Electricians take this cover off to reach the boards of a wall-hung motor drive, in a locked, dusty room. Datum: centre x 0, chassis back y 0 (front −y), feet z 0.

It lies at y −370.5 on two frame flanges, x ±191 to ±215, which have M6 threads at x ±203, z 593 and 845. Its face is flush with its neighbours at y −372: the lower cover ends at z 550.5, and the hood's pane begins at z 928.5.

Behind its upper edge lies the bay's roof, z 922.5 to 924, front edge y −369. Two hooks on that roof, 7 mm wide and 1.5 mm thick, stick out at x ±200 to y −375, to bear the cover while it is screwed on.

The keypad's surround stays on the drive when the cover comes off forward. It fills x 42 to 175, z 551.5 to 701.5, with corners of 8 mm radius. The only load is a hand that leans on the cover. Live boards lie behind it, so it must be earthed, through its four screws. 2,000 a year.

This is a panel that one person hangs up, screws on and takes off again. I make it of 1.5 mm steel, laser-cut, bent and powder-coated, 430 x 375.5 mm. Less the keypad's opening it weighs about 0.141 m² x 11.8 kg/m² = 1.7 kg.

A flat sheet of this width would give under a hand, so lips 12 mm deep stiffen the upper and lower edges. They end at x ±189 at most, 2 mm inside the frame's flanges. The upper lip passes 0.5 mm above the bay's roof.

The surround reaches down to the seam, so its opening is 135 mm wide and breaks through the lower edge, with 1 mm of play round the surround. The lower lip therefore runs only from the left to x 30.

Slots of 8 x 2.5 mm at the top go over the two hooks, with 1 mm of play in width and in height. The cover then hangs by itself, but 0.5 mm low. Holes of 6.6 mm would give an M6 screw only 0.3 mm each way, 0.2 mm short of room until someone lifts the cover. So the four screw holes are 8 mm, which gives 1 mm each way, and the screws' 12 mm heads still cover them.

The screws also earth the cover, and powder insulates. In an 8 mm hole a screw can sit 1 mm off centre, so its 12 mm head needs a bare spot of at least 14 mm. A spot of 15 mm diameter round each screw hole is therefore masked on the front before coating, so that the heads bear on bare steel. The program notes these spots at the holes' size.

CAD program (OpenSCAD, mm):

```openscad
// Middle cover.

$fn = 96;

THIN = 1.5;
SCREW_HOLE = 8;  // for M6, as the cover hangs 0.5 low; a spot of 15 diameter round each is masked on the front before coating
HALF = 215;
FRONT = -372;
FRAME_Y = FRONT + THIN;
FRAME_X = 191;
TOP_PLATE_Z = 924;
HOOK_X = 200;
HOOK_W = 7;
SEAM_Z = 551;
SEAM_GAP = 1;
COVER_TOP = 926;
COVER_LIP = 12;
COVER_SCREW_X = 203;
MIDDLE_SCREWS = [for (z = [593, 845], side = [-1, 1]) [side * COVER_SCREW_X, z]];
KEYPAD_X = 110;
KEYPAD_Z = 630.5;
SURROUND = [-68, 65, -79, 71];
SURROUND_R = 8;

bottom = SEAM_Z + SEAM_GAP / 2;
lip = FRAME_X - 2;
lip_end = KEYPAD_X + SURROUND[0] - 12;

module rect(u0, u1, v0, v1, r = 0, grow = 0) {
    inset = r > 0 ? r : -grow;
    offset(r = r > 0 ? r + grow : 0)
        translate([u0 + max(inset, 0), v0 + max(inset, 0)])
            square([u1 - u0 - 2 * max(inset, 0), v1 - v0 - 2 * max(inset, 0)]);
}

function arc(c, r, a0, a1, n = 24) =
    [for (i = [0:n]) let (a = a0 + (a1 - a0) * i / n) c + r * [cos(a), sin(a)]];

// The section of a bent sheet, with its outer corner at the origin.
function fold(t, u, v) = concat(
    [[u, 0]],
    arc([2 * t, 2 * t], 2 * t, 270, 180),
    [[0, v], [t, v]],
    arc([2 * t, 2 * t], t, 180, 270),
    [[u, t]]
);

// A stiffening lip at a cover's upper (way 1) or lower edge.
module cover_lip(x0, x1, z, way) {
    translate([x0, FRONT, z])
        rotate([90, 0, 90])
            linear_extrude(x1 - x0)
                polygon([for (p = fold(THIN, COVER_LIP, 10)) [p[0], -way * p[1]]]);
}

// A relief at each end of a lip.
module lip_relief(x0, x1, z) {
    rect(x0 - THIN, x1 + THIN, z - 4, z + 4);
}

module sheet() {
    difference() {
        rect(-HALF, HALF, bottom, COVER_TOP + 1, 2);
        lip_relief(-lip, lip, COVER_TOP);
        lip_relief(-lip, lip_end, bottom);
        rect(KEYPAD_X + SURROUND[0], KEYPAD_X + SURROUND[1],
             bottom - 20, KEYPAD_Z + SURROUND[3], SURROUND_R, grow = 1);
        for (side = [-1, 1])
            translate([side * HOOK_X, TOP_PLATE_Z - THIN / 2])
                square([HOOK_W + 1, THIN + 1], center = true);
        for (p = MIDDLE_SCREWS)
            translate(p) circle(d = SCREW_HOLE);
    }
}

union() {
    translate([0, FRAME_Y, 0])
        rotate([90, 0, 0])
            linear_extrude(THIN) sheet();
    cover_lip(-lip, lip, COVER_TOP, 1);
    cover_lip(-lip, lip_end, bottom, -1);
}
```
